- A 1.95 kg battery pack, 68 x 174 mm at its base with edges rounded to 5 mm, is strapped onto a printed tray. This part lies between them.
- It stops the pack from sliding and chafing under rotor vibration.
- Datum: the pack's centre.
- The tray is held by four M3 button-head screws at x = ±24, y = -68 and +76. Their heads, 5.7 mm across, stand 0.15 mm proud of its top.
- The screws must be reachable with the part in place.
- Packs are changed many times a day.
- Needed: 240 a year.

The pack must rest on something soft that grips, and the tray's screw heads must not touch it. A 2 mm foam sheet does both: it is much thicker than the 0.15 mm by which the heads stand up.

The pad is 64 x 168 mm with 5 mm corners. That is 2 mm inside the pack at the sides and 3 mm at the ends. The pack's edges are rounded, so foam further out would carry nothing and would catch when a pack is lifted out.

Four 8 mm holes lie over the screws. They clear the 5.7 mm heads and let a key in, so the tray can be taken off without peeling the pad away.

The outline is flat, so it is laser-cut, from self-adhesive sheet that stays on the tray when packs are changed.

The model, in build123d:

```python
"""Battery pad."""

from build123d import *

Z = Vector(0, 0, 1)
SIDES = (1, -1)
DRIVER_HOLE = 8
BATTERY_SIZE = (68, 174, 82)
PAD_T = 2
TRAY_HOLES = [(s * 24, y) for s in SIDES for y in (-68, 76)]


def outline(points, plane=Plane.XY, radius=0):
    with BuildSketch(plane) as sketch:
        with BuildLine():
            Polyline(*points, close=True)
        make_face()
        if radius:
            fillet(sketch.vertices(), radius)
    return sketch.sketch


def boss(at, along, d, length, mode=Mode.ADD):
    with Locations(Plane(at, z_dir=along)):
        Cylinder(d / 2, length, align=(Align.CENTER, Align.CENTER, Align.MIN), mode=mode)


def hole(at, along, d, depth):
    boss(at, along, d, depth, Mode.SUBTRACT)


def block(xs, ys, zs, radius=0, mode=Mode.ADD):
    """A box between limits, its upright edges rounded."""
    corners = [(xs[0], ys[0]), (xs[1], ys[0]), (xs[1], ys[1]), (xs[0], ys[1])]
    extrude(outline(corners, Plane.XY.offset(min(zs)), radius), abs(zs[1] - zs[0]), dir=Z, mode=mode)


def span(width, middle=0):
    return middle - width / 2, middle + width / 2


with BuildPart() as part:
    block(span(BATTERY_SIZE[0] - 4), span(BATTERY_SIZE[1] - 6), (0, PAD_T), 5)
    for x, y in TRAY_HOLES:
        hole((x, y, 0), Z, DRIVER_HOLE, PAD_T)

result = part.part
```
